Shop air clamps the spindle of a CNC rotary table through this ring-shaped piston. Distances run back from the housing's brake face, in mm.
- It presses a thin turning disc, rear face at 1.5, over a band 93 to 104 across. Inside that band the disc must be free to flex.
- Released it stands 0.3 off the disc; full travel is 0.6.
- A clamp 64 across turns with the disc and reaches back to 6.5.
- It slides in a 124 cylinder and on a 56 guide that starts at 7.3 and has its own O-ring.
- A second piston pushes on its back at 12.8, between 58 and 70 across.
- Ten 7 mm springs on a 116 circle return it.
- Two opposite 6 mm pins on that circle, ending at 5, stop it turning: 35 N m, with under 150 arc seconds of play.
- Damp air, 5.5 to 7 bar.
- 1,000 a year.

Between the 124 mm cylinder and the 56 mm guide the air acts on 9,613 mm², which gives 9,613 × 0.55 = 5.3 kN at 5.5 bar, before the second piston adds its push.

The front is stepped to suit what turns there. Inside 93 mm it is cut back 1 mm, so it presses only the friction band and the disc can flex. A recess 68 mm across and 5.7 mm deep clears the turning clamp by 2 mm all round, and by 0.4 mm at full travel.

Two notches, open to the rim, fit over the pins with 0.03 mm of play, or 107 arc seconds at 58 mm radius. Each pin takes 35 / (2 × 0.058) = 300 N. The notches are 5 mm deep, so the pins never touch bottom. Behind them a groove holds the outer O-ring.

Plain C45 is enough. The piston is turned from tube, with both sealing diameters in one chucking to keep them concentric, then blackened and oiled against damp air.

The model, in OpenSCAD:

```openscad
// Front piston. z runs back from its own front face, which stands 1.8 mm behind the housing's brake face when released.

$fn = 180;

RUNNING = 0.1;
LEAD_IN = 0.8;
GROOVE_W = 3.2;
SLIDING = 2.15;
PIN_D = 6;
CLAMP_D = 64;
PAD_BORE = 93;
CLAMP_T = 5;
PISTON_D = 124;
PISTON_L = 11;
PISTON_GROOVE = 6.2;
GUIDE_D = 56;
SPRING_CIRCLE = 116;
PIN_START = -18;
NOTCH_W = PIN_D + 0.03;  // 0.03 mm of play on the pins keeps the turning play under 150 arc seconds
NOTCH_DEPTH = 5;
NOTCH_R = SPRING_CIRCLE / 2 - 0.5;
eps = 0.01;

// Half section: radius, z
module profile() {
    outer = (PISTON_D - RUNNING) / 2;
    guide = GUIDE_D / 2;
    clamp = CLAMP_D / 2 + 2;
    clamp_z = CLAMP_T + 0.7;
    groove = PISTON_D / 2 - SLIDING;

    polygon([
        [guide, clamp_z],
        [clamp, clamp_z],
        [clamp, 1],
        [PAD_BORE / 2, 1],
        [PAD_BORE / 2, 0],
        [outer, 0],
        [outer, PISTON_GROOVE],
        [groove, PISTON_GROOVE],
        [groove, PISTON_GROOVE + GROOVE_W],
        [outer, PISTON_GROOVE + GROOVE_W],
        [outer, PISTON_L - LEAD_IN],
        [outer - LEAD_IN, PISTON_L],
        [guide + LEAD_IN, PISTON_L],
        [guide, PISTON_L - LEAD_IN]
    ]);
}

module notch() {
    translate([0, 0, -eps])
        linear_extrude(NOTCH_DEPTH + eps)
            hull()
                for (r = [NOTCH_R, PISTON_D - NOTCH_R])
                    translate([r, 0]) circle(d = NOTCH_W);
}

module piston() {
    difference() {
        rotate_extrude() profile();
        // notches for the pins that take the torque
        for (a = [0, 180])
            rotate([0, 0, PIN_START + a]) notch();
    }
}

piston();
```
